- A clamp notch in the top edge of a steel case has a sloping plate behind it that is shorter than the notch. This part closes the open ends, so that nothing falls into the case.
- Datum: middle of the notch's length; y inward from the case side; z up from the notch's foot.
- Notch: 125 long, 10 high, cut 8 into the roof. The roof's underside is at z 9.
- Plate: 114 long, centred. Its back is flat above z 0.5, starts at y 2.0 for z 0 and leans inward by 40° from upright.
- The clamp bears on the plate, not on this part, and must keep the full 114 mm.
- Visible from outside; indoor use, near mains equipment.
- 2,000 a year, two per case.

The two gaps are 5.5 mm wide each. Two loose plugs would be fiddly to place, so one strip behind the plate joins them and gives a long face for glue.

The part is moulded in flame-retardant ABS. The strip leans at the plate's 40° and is 1.8 mm thick measured inward. It begins at z 1.2, above the plate's bend, and ends at z 8.6, 0.4 mm under the roof.

Each end carries a wedge that reaches from 57.1 to 62.4 mm off the middle at its rear and is narrower in front. That leaves 0.1 to 0.25 mm to the notch's end. The gap to the plate's end is 0.2 mm at the foot and widens to 1.15 mm at the top, with the strip behind it. The wedges come forward to the case side, where their faces narrow toward the top. Solid, they would be 5.3 mm wide at the rear beside a strip that is only 1.4 mm thick square to its faces, and their visible faces would show sink marks. Both wedges are therefore cored out from the rear, which leaves their sides 1.0 to 1.4 mm thick. The core has to draw straight back, so up to 2.2 mm remains near the top of the front; the first mouldings are still to be checked for sink.

The part in FreeCAD (millimetres):

```python
"""Recess filler. A strip behind the recess plate, with a wedge in each end. The side's face is y = 0, the recess' foot z = 0."""

import FreeCAD as App
import Part
from FreeCAD import Vector
from math import cos, radians, tan

TOP = 243
COVER_T = 1
COVER_R = 1.5
RECESS_L = 125
RECESS_Z = 233
RECESS_END = 5.5
RECESS_LEAN = 40
RECESS_DROP = 0.5
WEDGE_WALL = 1.3  # around the wedge's core
FILLER_T, FILLER_H, WEDGE_H = 1.8, TOP - COVER_T - RECESS_Z - 0.4, TOP - RECESS_Z - 0.1
TAB_BACK = 2 * COVER_T + COVER_R * (1 - 1 / cos(radians(RECESS_LEAN))) + RECESS_DROP * tan(radians(RECESS_LEAN))  # the plate's back, run on to z = 0

h, lean, end = FILLER_H, tan(radians(RECESS_LEAN)), RECESS_L / 2 - 0.1
inner = end - RECESS_END + 0.2

profile = [Vector(-end, TAB_BACK + z * lean + d, z) for d, z in ((0, 1.2), (FILLER_T, 1.2), (FILLER_T, h), (0, h))]
strip = Part.Face(Part.makePolygon(profile + profile[:1])).extrude(Vector(2 * end, 0, 0))

def solid(xs, zs, e, f, g, k):
    """A solid with its corners a, b, c, d on the leaning rear, and e, f, g, k in front."""
    a, b, c, d = [Vector(x, TAB_BACK + z * lean + FILLER_T, z) for x in xs for z in zs]
    corners = [
        (a, b, d, c),  # rear
        (e, f, g, k),  # front
        (a, c, f, e),  # bottom
        (d, b, k, g),  # top
        (c, d, g), (c, g, f),  # outer end
        (b, a, e), (b, e, k),  # inner end
    ]
    faces = [Part.Face(Part.makePolygon(list(points) + [points[0]])) for points in corners]
    return Part.Solid(Part.Shell(faces))


# The wedge's front lies on the side's face
wedge = solid((inner, end), (0, h), Vector(inner + 0.15, 0, 0.1), Vector(end - 0.15, 0, 0.1),
              Vector(end - 0.15, 0, WEDGE_H), Vector(end - 1.2, 0, WEDGE_H))

# The core keeps the wedge from sinking; it widens toward the rear, where it is drawn out
x0, x1 = inner + WEDGE_WALL, end - WEDGE_WALL
core = solid((x0, x1), (WEDGE_WALL, h - 1), Vector(x0 + 0.4, WEDGE_WALL, WEDGE_WALL + 0.1), Vector(x1 - 0.15, WEDGE_WALL, WEDGE_WALL + 0.1),
             Vector(x1 - 0.15, 2, h - 1.1), Vector(x1 - 0.35, 2, h - 1.1))

result = strip.multiFuse([wedge, wedge.mirror(Vector(0, 0, 0), Vector(1, 0, 0))]).removeSplitter()
result = result.cut(core).cut(core.mirror(Vector(0, 0, 0), Vector(1, 0, 0)))
Part.show(result)
```
